A stepper motor has to be centred on its gearhead, whose case has a 52 mm bore. From the motor's mounting face, which must rest on the case itself, the motor's pilot stands out 38.1 mm across (+0/-0.05) and 1.6 mm high; at 4 mm begin the ring gear and a thrust washer, 41 mm outside and 17 mm inside, which needs a flat face to run on. The motor's shaft carries a pinion, 12 mm over its teeth, that passes through as the motor is fitted. Loads are light, there is grease on the gear side, and 300 pieces are needed a year.

A turned disc of 6061-T6 fills the step between a 38.1 mm pilot and a 52 mm bore. What counts is that both fits run true to each other, so the outside, 51.97 mm, and the recess are cut in one holding.

The disc is 3.8 mm thick in a space of 4 mm. The 0.2 mm left over makes sure that the motor seats on the case and never on the disc.

The recess is 1.8 mm deep, so the pilot stops 0.4 mm short of its floor. That floor is 2 mm thick, and its front is the flat face for the washer. The hole in the middle is 14 mm: the pinion passes with 1 mm all round, and the washer is still backed over its whole width.

The model, in FreeCAD:

```python
"""Motor adapter.

z = 0 is its rear face, with the recess, and +Z points to the gears.
With the disc against the ring gear, z = 0 lies 0.2 mm in front of the motor's mounting face.
"""

import FreeCAD as App
import Part
from FreeCAD import Vector

PILOT_D = 38.1
EDGE = 0.3
SLIP = 0.03
GEAR_RING_D = 52
ADAPTER_T = 3.8
ADAPTER_RECESS = 1.8
ADAPTER_HOLE = 14


def half_section(points):
    """A half section through (radius, z), to be revolved about Z."""
    corners = [Vector(r, 0, z) for r, z in points]
    return Part.Face(Part.makePolygon(corners + corners[:1]))


outer, recess = (GEAR_RING_D - SLIP) / 2, PILOT_D / 2
section = half_section([(ADAPTER_HOLE / 2, ADAPTER_RECESS), (recess, ADAPTER_RECESS), (recess, EDGE), (recess + EDGE, 0), (outer - EDGE, 0), (outer, EDGE),
                        (outer, ADAPTER_T - EDGE), (outer - EDGE, ADAPTER_T), (ADAPTER_HOLE / 2, ADAPTER_T)])
adapter = section.revolve(Vector(0, 0, 0), Vector(0, 0, 1), 360)

result = adapter
Part.show(result)
```
